This shaft takes the drive of a tracked robot out through the hull wall, from a reducer to a chain wheel. Places are along its axis, outward positive.

- Reducer: hollow shaft, bore 25 with an 8 mm keyway, from -192 to -106.5.
- Two ball bearings, 30 x 55 x 13, at -84 to -71 and 44 to 57. Their outer rings are held on the sides facing away from each other.
- Lip seal for 30 mm, 61 to 68.
- Chain wheel from 73 to 88, its bore a 1:10 cone starting at 30 mm, with a 6 mm keyway. It is pulled on by an M10 screw with 25 kN.

Torque is 82 N m in service and 200 at peak, when the chain pulls 4630 N sideways at 83.5. It turns at up to 180 rpm, with water and grit outside the seal. 400 a year.

Two sections decide the size. At the outer bearing the chain has a 33 mm lever: 153 N m on 30 mm is 58 MPa. At the reducer, counting only the 21 mm left under the keyway, 200 N m gives 110 MPa in shear. 42CrMo4 takes both, and it can be induction hardened under the seal's lip.

The shaft is turned, and its bearing seats are ground between centres. The inner end has a plain centre. The outer one has an M10 thread, and on its bare mouth the shaft can't run true, so a 60° countersink, 13 mm wide, gives the grinder's centre a clean ring outside the thread. A 36 mm collar between the bearings gives each inner ring its shoulder, so the shaft can't move either way.

The outer end is a 1:10 cone. Pressed with 25 kN at friction 0.12 it grips with about 250 N m, so its 6 mm key only sets the wheel's position. The cone stops 1 mm short of the wheel's face, which leaves the screw room to pull. An M10 thread 21 mm deep takes that screw; below the countersink 17 mm of it is whole.

The model, in CadQuery:

```python
"""Drive shaft."""

import math
import cadquery as cq

LEAD = 0.5  # lead-in chamfer
SHAFT_TIGHT = 0.01
PITCH = {3: 0.5, 4: 0.7, 5: 0.8, 6: 1, 8: 1.25, 10: 1.5, 12: 1.75}
TAP_DRILL = {3: 2.5, 4: 3.3, 5: 4.2, 6: 5, 8: 6.8, 10: 8.5}
DRILL_POINT = 140
CENTRE_D = 3
THREAD_CENTRE_D = 13  # countersink at the mouth of the M10 thread
HULL_Y = 212
SIDE_T = 4
TRACK_Y = 300
CHAIN_U = 83.5
TOOTH_T = 9
HUB_U = 73
HUB_END = CHAIN_U + TOOTH_T / 2
TAPER = 1 / 10
DRAW = 1
DOUBLER_T = 8
TUBE_SPIGOT = SIDE_T + DOUBLER_T + 5
TUBE_SHOULDER = 57
TUBE_BEARING_U = -84
SHAFT_D = 25 + SHAFT_TIGHT
SHAFT_IN = -181
SHAFT_OUT = HUB_END - DRAW
KEY_W = 8
KEY_SINK = 4
REDUCER_KEY_L = 50
REDUCER_KEY_U = -148
HUB_KEY_W = 6
HUB_KEY_SINK = 3.5
HUB_KEY_L = 14
WALL_U = HULL_Y - TRACK_Y
B6006 = (30, 55, 13)


def half_section(*corners):
    """Half the section of a turned piece, from corners (diameter, z) or (diameter, z, chamfer)."""
    ring, points = [cq.Vector(c[0] / 2, c[1]) for c in corners], []
    for k, (corner, here) in enumerate(zip(corners, ring)):
        if len(corner) > 2:
            points += [here + (ring[n % len(ring)] - here).normalized() * corner[2] for n in (k - 1, k + 1)]
        else:
            points.append(here)
    return cq.Workplane("XZ").polyline(points).close()


def tapped(size, depth):
    """A blind tapped hole from z = 0 down: the thread, three pitches more of the tap drill, and its point."""
    core, floor = TAP_DRILL[size], -depth - 3 * PITCH[size]
    point = core / 2 / math.tan(math.radians(DRILL_POINT / 2))
    section = half_section((0, 1), (size, 1), (size, -depth), (core, -depth), (core, floor), (0, floor - point))
    return section.revolve(360, (0, 0, 0), (0, 1, 0))


SHAFT_SEAT, SHAFT_SHOULDERS = B6006[0] + SHAFT_TIGHT, (TUBE_BEARING_U + B6006[2], TUBE_SHOULDER - B6006[2])
HUB_KEY_U = SHAFT_OUT - 1.5 - HUB_KEY_L
HUB_KEY_FLOOR = B6006[0] / 2 - HUB_KEY_SINK


def cone(u):
    """The diameter of a chain wheel's seat."""
    return SHAFT_SEAT - TAPER * (u - HUB_U)


CONE_END = [(SHAFT_SEAT, HUB_U), (cone(SHAFT_OUT), SHAFT_OUT, LEAD), (0, SHAFT_OUT)]


def keyway(floor, start, end, width):
    """A round-ended keyway on the +X side of a shaft."""
    return cq.Workplane("YZ", origin=(floor, 0, (start + end) / 2)).slot2D(end - start, width, 90).extrude(width)


seat, (inner, outer) = SHAFT_SEAT, SHAFT_SHOULDERS
shaft = half_section(
    (0, SHAFT_IN),
    (SHAFT_D, SHAFT_IN, 1),
    (SHAFT_D, WALL_U - TUBE_SPIGOT),
    (seat, WALL_U - TUBE_SPIGOT, 1),
    (seat, inner),
    (36, inner, LEAD),
    (36, outer, LEAD),
    (seat, outer),
    *CONE_END,
).revolve(360, (0, 0, 0), (0, 1, 0))

for end, way, d in ((SHAFT_IN, 1, CENTRE_D), (SHAFT_OUT, -1, THREAD_CENTRE_D)):
    centre = cq.Solid.makeCone(d / 2, 0, d / 2 / math.tan(math.radians(30)), cq.Vector(0, 0, end), cq.Vector(0, 0, way))
    shaft = shaft.cut(cq.Workplane(obj=centre))  # centre for grinding

# The keyway and the thread in the shaft's cone
shaft = shaft.cut(keyway(HUB_KEY_FLOOR, HUB_KEY_U, HUB_KEY_U + HUB_KEY_L, HUB_KEY_W))
shaft = shaft.cut(tapped(10, 21).translate((0, 0, SHAFT_OUT)))

shaft = shaft.cut(keyway(SHAFT_D / 2 - KEY_SINK, REDUCER_KEY_U - REDUCER_KEY_L / 2, REDUCER_KEY_U + REDUCER_KEY_L / 2, KEY_W))

result = shaft
```
